Each pin of a plug-in relay needs a contact in the socket that grips it, carries its current and lets go when the relay is pulled by hand. Heights are from the top of the terminal strap below.

- Pin: 2.38 mm across, round nose, coming straight down to a height of 11 mm.
- Strap: 1 mm thick, with a slot of 2.45 x 0.85 mm centred under the pin. A support stands 1.7 mm below the strap's top.
- Socket housing: a guide slot around the pin, 4.5 x 0.95 mm at the top and wider below, parallel to the strap's slot, at heights from 18.4 to 20 mm and closed above except for the pin's hole.
- Current: 10 A.
- Withdrawal: eleven contacts share 10 to 60 N, so 0.9 to 5.5 N each; friction about 0.27.
- Dry cabinet, air up to 40 °C.
- Quantity: 2.4 million a year.

A flat fork gives two spring tines from one blanked piece of strip, with no bends. Phosphor bronze both springs and conducts; nickel plating covers it.

The jaws stand 2.02 mm apart, so a 2.38 mm pin spreads each tine by 0.18 mm. I estimate 5 N a tine, to be tested. Withdrawal then takes 2 x 5 x 0.27 = 2.7 N, near the middle of the range. With 6.8 mm from contact to root, the root section of 0.95 x 0.8 mm sees 5 x 6.8 / (0.8 x 0.95² / 6) = 280 MPa, before the corner raises it. A root radius of 1.3 mm limits that rise.

The slot's bottom is at 10.8 mm, 0.2 mm below the pin's nose. Outside, the fork narrows from 4.5 to 3.8 mm at the tip, so the spread tines still move freely in the guide slot.

Below, a solid stem of 4.5 x 0.8 mm stands on the strap with its shoulders. The tang passes through and is riveted to a head 3.4 mm wide.

The part in OpenSCAD (millimetres):

```openscad
// Tall receptacle. Fork contact, drawn unsprung: each tine presses the pin with 5 N. Its tang is riveted under the strap.
// The fork is drawn lying flat: Y is the height from the strap's top, Z runs through the strip's thickness.
// LOW_FLOOR (the strap's top), FORK_ROOT, FORK_TOUCH and FORK_TOP are heights from the socket's underside, 12 mm below the strap's top

$fn = 96;

PIN_D = 2.38;
LOW_FLOOR = 12;
STRAP_T = 1;
FORK_T = 0.8;
FORK_HALF = 2.25;
FORK_GAP = 1.3;
FORK_TIP = 1.9;
FORK_TANG = 2.4;
FORK_RIVET = 0.6;
FORK_ROOT = 22.8;
FORK_TOUCH = 30.9;
FORK_TOP = 31.8;
FORK_PINCH = 0.18;

floor_z = LOW_FLOOR;
staked = true;

under = floor_z - STRAP_T;
spread = staked ? 1.4 : 1;

// The bulge that pinches the pin: an arc through the touch point
touch_x = PIN_D / 2 - FORK_PINCH;
bulge = FORK_GAP - touch_x;
half_chord = FORK_TOP - FORK_TOUCH;
pinch_r = (pow(half_chord, 2) + pow(bulge, 2)) / (2 * bulge);
pinch_a = asin(half_chord / pinch_r);

// Points on an arc about c, from angle a to angle b, in n steps; the last point is left out if open.
function arc(c, r, a, b, n, open = false) =
    [for (i = [0 : open ? n - 1 : n]) c + r * [cos(a + (b - a) * i / n), sin(a + (b - a) * i / n)]];

// A rectangle between two x and two y.
module span(xs, ys) {
    translate([xs[0], ys[0]])
        square([xs[1] - xs[0], ys[1] - ys[0]]);
}

function about(half, middle = 0) = [middle - half, middle + half];

module tine() {
    polygon(concat(
        [[FORK_GAP, FORK_TOP], [FORK_TIP, FORK_TOP], [FORK_HALF, FORK_ROOT + FORK_GAP],
         [FORK_HALF, floor_z], [0, floor_z]],
        arc([0, FORK_ROOT + FORK_GAP], FORK_GAP, -90, 0, 24),
        arc([touch_x + pinch_r, FORK_TOUCH], pinch_r, 180 + pinch_a, 180 - pinch_a, 24, open = true)
    ));
}

module fork() {
    linear_extrude(height = FORK_T, center = true)
        translate([0, -floor_z]) {
            tine();
            mirror([1, 0]) tine();
            span(about(FORK_TANG / 2), [under, floor_z]);
            span(about(FORK_TANG / 2 * spread), [under - FORK_RIVET * 1.4 / spread, under]);
        }
}

fork();
```
